I'd like one part to serve as internal gear for two planetary stages and as the gearhead's visible wall, 30 mm across. Datum: the front rim of the housing behind it; plus is toward the output.

- Planets: 18 teeth, module 0.4, 20 degrees, orbiting at 7.8 mm, from -5.7 to -1.2 mm and from 2.9 to 8.9 mm. They push round with 5.6 N m at worst.
- Carriers: 21.5 mm across, the last one ending at 13 mm.
- Housing behind: 26 mm bore, free back to -7.7 mm.
- Flange ahead: its face at 20.5 mm, with a 23.97 mm spigot back to 13.5 mm.
- Four M1.6 screws run right through on a 27 mm circle, at 0, 90, 180 and 270 degrees.
- Two 2 mm dowels stand 3 mm deep in the front face on that circle, at 22.5 and 202.5 degrees.

It is handled and seen, and must not rust. 3,000 a year.

The wall is bare and carries teeth, so I turn it from stainless 420 at about 25 HRC. That is soft enough to broach and needs no coating.

An 18-tooth planet at this orbit runs in 57 teeth. Both stages use the same ones, broached in one pass from -7.5 to 13 mm. Ahead of them a 24 mm bore takes the flange's spigot. The tooth roots measure 23.8 mm, so the broach runs out freely there. Over the tips the ring is 22.24 mm, and the carriers pass with 0.37 mm all round.

At the rear a 25.97 mm spigot, 7.5 mm long, centres the ring in the housing and carries the first set's teeth.

The screws have 1.8 mm holes. In the spigot they would break through the surface, so they pass in four open grooves, which leave 0.7 mm over the tooth roots. The dowel holes are 2.03 mm wide and 4 mm deep.

The model, in FreeCAD:

```python
"""Ring gear. Origin: on the front rim of the housing behind it."""

import math
import FreeCAD as App
import Part
from FreeCAD import Vector

SLIP = 0.03  # clearance of a pilot
EDGE = 0.2  # broken edge
LEAD = 0.3  # lead-in chamfer
M1_6_CLEAR = 1.8
GEARHEAD_D = 30
RING_L = 20.5
CASE_SCREWS = 4
CASE_SCREW_CIRCLE = 27
MODULE = 0.4
PRESSURE_ANGLE = 20
RING_TEETH = 57
BACKLASH = 0.025  # taken off every tooth
RING_ADDENDUM = 0.7  # in modules: short, so that the tips clear the planets' roots
SEAT_D = 26
RING_SPIGOT_L = 7.5
GROOVE_R = 1.2
SPIGOT_D = 24
SPIGOT_SEAT_L = 7.5
DOWELS = 2
DOWEL_D = 2
DOWEL_ANGLE = 22.5
DOWEL_DEPTH = 4

SUN_TEETH = 21
SHIFT = 0  # of the sun; planets and ring have the opposite
PLANET_TEETH = (RING_TEETH - SUN_TEETH) // 2
RING_BORE = MODULE * (RING_TEETH - 2 * SHIFT - 2 * RING_ADDENDUM)

Z_AXIS = Vector(0, 0, 1)


def polar(r, degrees):
    return Vector(r * math.cos(math.radians(degrees)), r * math.sin(math.radians(degrees)), 0)


def around(shape, count, start=0):
    """Copies of a shape, evenly spaced about the Z axis."""
    return [shape.rotated(Vector(), Z_AXIS, start + k * 360 / count) for k in range(count)]


def chamfered(corners):
    """The points of a half section from its corners (d, z) or (d, z, chamfer)."""
    # drawn on the -x side, where the seam falls in a tooth gap and a groove
    points = [Vector(-c[0] / 2, 0, c[1]) for c in corners]
    out = []
    for k, (corner, p) in enumerate(zip(corners, points)):
        ways = [points[k - 1] - p, points[(k + 1) % len(points)] - p]
        out += [p + way.normalize() * corner[2] for way in ways] if len(corner) > 2 else [p]
    return out


def half_section(corners):
    """A turned piece's half section, in the plane XZ."""
    points = chamfered(corners)
    return Part.Face(Part.makePolygon(points + points[:1]))


def toothed(teeth, shift, root_r, tip_r, thinner, turn=0):
    """An involute outline between two radii outside the base circle, with a tooth at the angle turn."""
    alpha = math.radians(PRESSURE_ANGLE)
    base_r = MODULE * teeth / 2 * math.cos(alpha)
    thickness = MODULE * (math.pi / 2 + 2 * shift * math.tan(alpha)) - thinner

    def flank(r, middle, side):
        roll = math.acos(base_r / r)
        half = thickness / (MODULE * teeth) + math.tan(alpha) - alpha - math.tan(roll) + roll
        return polar(r, middle + side * math.degrees(half))

    pitch, edges = 360 / teeth, []
    middle_r = root_r + 0.4 * (tip_r - root_r)
    for middle in (turn + k * pitch for k in range(teeth)):
        arcs = [
            [flank(r, middle, -1) for r in (root_r, middle_r, tip_r)],
            [flank(tip_r, middle, -1), polar(tip_r, middle), flank(tip_r, middle, 1)],
            [flank(r, middle, 1) for r in (tip_r, middle_r, root_r)],
            [flank(root_r, middle, 1), polar(root_r, middle + pitch / 2), flank(root_r, middle + pitch, -1)],
        ]
        edges += [Part.Arc(*points).toShape() for points in arcs]
    return Part.Face(Part.Wire(edges))


def ring_opening():
    """The opening of an internal gear, phased to a planet on +x."""
    root_r = MODULE * (RING_TEETH / 2 - SHIFT + 1.25)
    return toothed(RING_TEETH, -SHIFT, RING_BORE / 2, root_r, -BACKLASH, 0 if PLANET_TEETH % 2 else 180 / RING_TEETH)


RING_SECTION = [
    (RING_BORE, -RING_SPIGOT_L, LEAD), (SEAT_D - SLIP, -RING_SPIGOT_L, LEAD), (SEAT_D - SLIP, 0), (GEARHEAD_D, 0, EDGE),
    (GEARHEAD_D, RING_L, EDGE), (SPIGOT_D, RING_L, EDGE), (SPIGOT_D, RING_L - SPIGOT_SEAT_L), (RING_BORE, RING_L - SPIGOT_SEAT_L, LEAD)]
GROOVE_CIRCLE = CASE_SCREW_CIRCLE - M1_6_CLEAR + 2 * GROOVE_R

ring = half_section(RING_SECTION).revolve(Vector(), Z_AXIS, 360)

# The grooves clear the screws along the spigot, the holes go on from there
groove = Part.makeCylinder(GROOVE_R, RING_SPIGOT_L, Vector(GROOVE_CIRCLE / 2, 0, -RING_SPIGOT_L))
ring = ring.cut(around(groove, CASE_SCREWS)).removeSplitter()

opening = ring_opening().translated(Vector(0, 0, -RING_L)).extrude(Vector(0, 0, 2 * RING_L))
ring = ring.cut(opening)

screw_hole = Part.makeCylinder(M1_6_CLEAR / 2, RING_L, Vector(CASE_SCREW_CIRCLE / 2, 0, 0))
ring = ring.cut(around(screw_hole, CASE_SCREWS))

dowel_hole = Part.makeCylinder((DOWEL_D + SLIP) / 2, DOWEL_DEPTH, Vector(CASE_SCREW_CIRCLE / 2, 0, RING_L - DOWEL_DEPTH))
ring = ring.cut(around(dowel_hole, DOWELS, DOWEL_ANGLE))

result = ring
Part.show(result)
```
